- A trim strip on the front of a switch. It hides the flange of the front cover and encloses an optional interlock drive.
- Datum: the lower screw's axis on the flange's front face. X right, Z up, Y to the rear.
- Two M6 screws with 12 mm washers, at Z 0 and 204, clamp strip and flange to the casing.
- The flange spans Z −47 to 243 and ends at X 2, with round lugs of radius 7 at the screws. It is 3 thick, and has a 9 mm metal sleeve of its own round each screw.
- Left: the cover's wall at X −11. Right: the casing's edge at X 9.
- The drive needs a half-disc of radius 14, from X −7 to 0, about an axis along X at Z 97, 3 behind the flange's face.
- Its recess in the casing's side must stay open beyond X 5, from Z 98 to 145.
- Touched by hands; flammability V-0; indoors.
- Made 2000 times a year.

Flame-retardant polycarbonate, injection moulded, gives the dome, the hollow back and a finished face in one shot. The part leaves the mould straight forward and back, so no slides are needed.

The strip is 19.2 wide and 298 long, and stands 5 mm in front of the flange. It is hollow behind, with a 2.5 mm front and 2 mm side walls, so that thick sections don't sink.

The drive sits under a half-round blister of 18 mm radius with a 2 mm wall. But the flange is solid behind the blister, and fills the first 3 mm of the drive's half-disc. So the front cover's designer is asked for an opening in the flange, from X −7.5 to its edge at X 2, and from Z 82 to 112; without it no drive can be fitted. The strip is drawn to suit: its blister is open behind from X −7.7 to 0.5 and from Z 81.3 to 112.7, and so clears the half-disc on every side. Beside the recess, the right edge steps back from X 9 to X 4.

Polycarbonate creeps under a tight M6 screw. Each screw hole is therefore 9 mm wide and takes a metal sleeve as long as the 3 mm that is clamped, so the screw's force passes through metal. The heads' seats are 15 across and sunk 2 mm.

The model, in build123d:

```python
"""Cover strip. Lies over the cover's right flange, under its two screws.
Drawn where it sits in the switch: the brief's datum is at (234, -3, 55), and the front is toward -Y."""

import cmath
import math
from build123d import *

def polar(radius, degrees):
    return cmath.rect(radius, math.radians(degrees))


def angle(way):
    return math.degrees(cmath.phase(way))


BOTH = (-1, 1)
POLE_PITCH = 115
POLES = [(k - 1.5) * POLE_PITCH for k in range(4)]  # N, L1, L2, L3
MID = POLES[2]  # middle of the front cover and the mechanism
CASE_HALF = 243
SIDE_RECESS = (153, 200)
SKIN = 3
ROOT_R = 0.8
WALL_R = 1.2
COVER_HALF = 163.5
COVER_SCREWS = [(MID + s * 176.5, z) for s in BOTH for z in (55, 259)]
STRIP_LEFT = MID + COVER_HALF + 2.8
STRIP_T = 8
STRIP_ENDS = (4, 302)
STRIP_WAIST = 136
STRIP_RIB = 100
BLISTER_Z, BLISTER_R = 152, 18
LIMITER_D = 9  # brass sleeves take the cover screws' force, under which the flanges would creep


def xy(place):
    return (place.real, place.imag)


def profile(*corners):
    """A face with straight sides. A corner is a place, or (place, radius)."""
    corners = [c if isinstance(c, tuple) else (c, 0) for c in corners]
    runs = []
    for k, (place, radius) in enumerate(corners):
        back, on = (corners[i % len(corners)][0] - place for i in (k - 1, k + 1))
        back, on = back / abs(back), on / abs(on)
        half = abs(cmath.phase(on / back)) / 2
        reach = radius / math.tan(half)
        crown = place + polar(radius / math.sin(half) - radius, angle(back + on))
        runs.append((place + back * reach, crown, place + on * reach))
    return closed(runs)


def closed(runs):
    """A face from arcs (start, crown, end) and the lines between them; an arc of no length is a sharp corner."""
    edges = []
    for (start, crown, end), following in zip(runs, runs[1:] + runs[:1]):
        if abs(end - start) > 1e-6:
            edges.append(Edge.make_three_point_arc(xy(start), xy(crown), xy(end)))
        if abs(following[0] - end) > 1e-6:
            edges.append(Edge.make_line(xy(end), xy(following[0])))
    face = Face(Wire(edges))
    return face if face.normal_at().Z > 0 else -face


def rect(a0, a1, b0, b1, radius=0):
    return profile(*[(complex(a, b), radius) for a, b in ((a0, b0), (a1, b0), (a1, b1), (a0, b1))])


def disc(a, b, diameter):
    return Face(Wire.make_circle(diameter / 2, Plane((a, b, 0))))


def eased(faces, root, edge=None):
    """One face from several, with its sharp corners rounded: the inner ones by root, the outer ones by edge."""
    face = (faces[0].fuse(*faces[1:]) if faces[1:] else faces[0]).face()
    for radius, outer in ((edge or root, True), (root, False)):
        ways = [(corner, [(side % end) * (1 - 2 * end) for side in face.edges() for end in (0, 1) if (side @ end - Vector(corner)).length < 1e-4]) for corner in face.vertices()]
        face = face.fillet_2d(radius, [corner for corner, (a, b) in ways if a.cross(b).length > 0.02 and face.is_inside(Vector(corner) + (a + b).normalized() / 20) == outer])
    return face


def edges_at(builder, axis, level):
    return builder.edges().filter_by_position(axis, level - 0.01, level + 0.01)


def prisms(faces, plane, amount, draft, mode):
    placed = [plane * face for face in (faces if isinstance(faces, list) else [faces])]
    extrude([face if amount > 0 else -face for face in placed], abs(amount), taper=draft, mode=mode)


def along_x(faces, start, end, draft=0, mode=Mode.ADD):
    """Extrudes faces of the side view (y, z) in the open BuildPart. With draft they narrow toward the end."""
    prisms(faces, Plane.YZ.offset(start), end - start, draft, mode)


def along_y(faces, start, end, draft=0, mode=Mode.ADD):
    """The same for faces of the front view (x, z)."""
    prisms(faces, Plane.XZ.offset(-start), start - end, draft, mode)


CUT = Mode.SUBTRACT

left, right, wall, seat, floor = STRIP_LEFT, CASE_HALF, 2, 15, 2.5 - STRIP_T
(bottom, top), waist, shoulder, rib = STRIP_ENDS, right - 5, SIDE_RECESS[1], 1.5
blister = lambda radius: disc(0, BLISTER_Z, 2 * radius) & rect(-30, -SKIN, bottom, top)
cells = [(bottom + wall, STRIP_RIB, right), (STRIP_RIB + rib, STRIP_WAIST - wall, right), (BLISTER_Z + BLISTER_R + rib, shoulder + wall, waist), (shoulder + wall + rib, top - wall, right)]
corners = [(left, bottom, 0), (right, bottom, 3), (right, STRIP_WAIST, 0), (waist, STRIP_WAIST + 4, 0), (waist, shoulder, 0), (right, shoulder, 0), (right, top, 3), (left, top, 0)]
bosses = [disc(x, z, seat + 2 * wall) for x, z in COVER_SCREWS[2:]]
with BuildPart() as strip:
    along_y(profile(*[(complex(x, z), radius) for x, z, radius in corners]), -SKIN, -STRIP_T, 1)
    # blister over the interlock drive
    for radius, inset, mode in ((BLISTER_R, 0, Mode.ADD), (BLISTER_R - wall, wall, CUT)):
        with BuildPart(mode=mode) as dome:
            along_x(blister(radius), left, right)
            along_y(rect(left + 0.5 + inset, right - 6.5 - inset, bottom, top), -SKIN, -30, 1, Mode.INTERSECT)
            if mode == CUT:
                fillet(dome.edges().filter_by(GeomType.LINE, reverse=True), WALL_R)
    along_y([eased([cell], 1) for low, high, edge in cells for cell in (rect(left + wall, edge - wall, low, high) - bosses).faces()], -SKIN, floor, 1, CUT)  # hollow behind
    fillet(edges_at(strip, Axis.Y, floor), ROOT_R)
    along_y([disc(x, z, seat) for x, z in COVER_SCREWS[2:]], -STRIP_T, -2 * SKIN, 1, CUT)
    along_y([disc(x, z, LIMITER_D) for x, z in COVER_SCREWS[2:]], 0, -STRIP_T, mode=CUT)

result = strip.part
```
